The cabinet's end walls have standard openings for sockets and lamps. Three in each cell stay unused and have to be closed, in a way the customer can undo later from outside.

Take the opening's centre as datum. It is 36 wide and 84 high with R5 corners, in 3 mm painted steel, with four M3 threads at (±24, ±45). The wall is flat for only 33 mm to one side before it curves away. On the other side the next plate's centre is 84 mm off. There's no load beyond a knock from a passing trolley, in a dry, dusty hall. We need 900 a year.

A flat plate, 62 x 104 mm, is enough. It is laser-cut from 2 mm S235, tumbled to take off the burr and powder coated to match the cabinet.

The width comes from the wall. Half of it is 31 mm, 2 mm less than the flat on the tight side, so the plate's edge never juts out over the curve with a gap behind it. It overlaps the opening by 13 mm at the sides and 10 mm at top and bottom, which covers the gap without a seal.

Four 3.4 mm holes take M3 button screws from outside. Their centres are 7 mm from the edges, so the 5.7 mm heads sit fully on the plate. The R5 corners leave nothing sharp to brush against. With two symmetry axes, it can't be fitted the wrong way round.

The model, in CadQuery:

```python
"""Blank plate."""

import cadquery as cq

BOTH = (-1, 1)
CLEAR = {3: 3.4, 4: 4.5, 5: 5.5, 6: 6.6, 8: 9, 10: 11}
PLATE = (62, 104)
SHEET_T = 2
PLATE_SCREWS = [(24 * i, 45 * j) for i in BOTH for j in BOTH]

result = (
    cq.Workplane("XY")
    .rect(*PLATE)
    .extrude(SHEET_T)
    .edges("|Z")
    .fillet(5)
    .faces(">Z")
    .workplane(origin=(0, 0, SHEET_T))
    .pushPoints(PLATE_SCREWS)
    .hole(CLEAR[3])
)
```
